We need a clamp that holds a floor rail down on its base. A light cutting gantry runs on this rail.

Measure from the rail's centre line and the top of the steel pad it lies on. The rail's foot is 90 mm wide and 9 mm thick. The pad reaches 80 mm out and has an M10 thread at 58 mm. Along the rail you have 25 mm one way from that thread and 29 mm the other, where a block stands. A lug on the gantry passes 31 mm above the pad, out to 53 mm, and the bolt's head (6.4 mm) must go under it too.

The gantry can push the rail's head, 75 mm up, sideways with 900 N. Taken by one clamp, that lifts the foot with 0.8 kN. The hall is dry and dusty. The rail must come out for realignment. Quantity: 2,160 a year.

The clamp has to press on a foot 9 mm high from a bolt standing 13 mm outside it. So it's a bridge: a heel on the pad from 70 to 78 mm, and a toe that overlaps the foot by 12 mm. Between the middles of the two contacts, the foot gets 16/35 = 46% of the bolt's pull, so 0.8 kN needs only 1.8 kN at the bolt.

The bridge is 13 mm thick and 35 mm wide. Tightened to 10 kN, it bends with 4.6 kN x 19 mm = 87 N m; across the 11 mm hole that is about 130 MPa, which S235 bears. The top lies at 22 mm and the bolt's head at 28.4, so the lug passes with 2.6 mm to spare.

It's sawn from flat bar. The 9 mm step and the hole are milled, so that heel and toe sit flat together.

CAD program (build123d, mm):

```python
"""Rail clip."""

from build123d import *

Z = Vector(0, 0, 1)
CLEAR = {3: 3.4, 4: 4.5, 5: 5.5, 6: 6.6, 8: 9, 10: 11, 12: 13.5}
FOOT_T = 9
CLIP_X = 58
CLIP_W = 35
CLIP_T = 13
CLIP_SPAN = (33, 78)
CLIP_STEP = 70  # the clip bridges from its heel to the rail's foot, which takes over a third of the bolt's pull


def at(point, way=Z, toward=None):
    """A place at point, with its z along way and its x toward."""
    return Plane(origin=Vector(point), x_dir=toward, z_dir=way).location


def about(size, middle=0):
    return middle - size / 2, middle + size / 2


def block(x, y, z, mode=Mode.ADD):
    with Locations((min(x), min(y), min(z))):
        Box(*(abs(b - a) for a, b in (x, y, z)), align=Align.MIN, mode=mode)


def barrel(d, points, way, length, mode=Mode.ADD):
    with Locations(*[at(p, way) for p in points]):
        Cylinder(d / 2, length, align=(Align.CENTER, Align.CENTER, Align.MIN), mode=mode)


def bore(d, points, way, depth):
    barrel(d, points, way, depth, Mode.SUBTRACT)


with BuildPart() as part:
    block(CLIP_SPAN, about(CLIP_W), (0, FOOT_T + CLIP_T))
    block((0, CLIP_STEP), about(CLIP_W), (0, FOOT_T), Mode.SUBTRACT)
    bore(CLEAR[10], [(CLIP_X, 0, 0)], Z, FOOT_T + CLIP_T)

result = part.part
```
